A vibrating feeder sorts small rubber stoppers. They climb a spiral ramp inside a round bowl and leave over its rim. This part is the bowl's wall.

Datum: the bowl's axis, at its lower edge.
- A floor disc, 355.8 mm across and 6 mm thick, is welded in flush with the lower edge.
- The ramp's outer edge, at 177.9 mm radius, is welded to the wall for one full turn. Its upper end has its top at 108.5 mm.
- A sorting plate, 8 mm thick, starts there and covers 55° of the rim, outward from 148 mm radius. Its underside lies at 106 mm. Stoppers run through it in two lanes, open at the top, which lead out over the rim before its far end. The lanes' floor is 2.5 mm above its underside, and the outer lane's outer wall starts at 178 mm radius. Stoppers must not catch at its ends.
- A bracket passes over the bowl at 121 mm, and the bowl can be raised 3 mm.
- The drive shakes the bowl all day, and stoppers rub on the wall. It is sterilised.

Ten a year.

The wall is a plain cylinder with one step in its rim, so it can start as a flat strip. The strip of 316 is laser cut, rolled to 356 mm inside and 360 mm outside, welded along one seam and polished. For ten a year this needs no tooling, and a spun or machined bowl would bring nothing more.

The 2 mm wall keeps the shaken mass low: π × 358 × 114 × 2 mm³ of steel is about 2 kg. The ramp, welded on for a full turn, stiffens it.

The wall is 114 mm high. Over 55° the rim is cut down by 8 mm, to 106 mm, and the sorting plate sits in that gap with its top flush with the rim. The floor of its lanes then lies at 106 + 2.5 = 108.5 mm, level with the ramp's top, and the outer lane's wall carries on the bowl's inside at 178 mm radius. So stoppers don't catch where they run on to the plate, and they leave it before its far end. Raised by 3 mm, the rim still clears the bracket by 4 mm.

The model, in FreeCAD:

```python
"""Bowl. Its rim is cut down for the selector, from +x on."""

import FreeCAD as App
import Part
from FreeCAD import Vector

BOWL_D = 360
BOWL_H = 114
BOWL_T = 2
SELECTOR_SPAN = 55
SELECTOR_H = 8


bowl = Part.makeCylinder(BOWL_D / 2, BOWL_H)
bowl = bowl.cut(Part.makeCylinder(BOWL_D / 2 - BOWL_T, BOWL_H))

selector = Part.makeCylinder(
    BOWL_D, SELECTOR_H, Vector(0, 0, BOWL_H - SELECTOR_H), Vector(0, 0, 1), SELECTOR_SPAN
)
bowl = bowl.cut(selector)

result = bowl
Part.show(result)
```
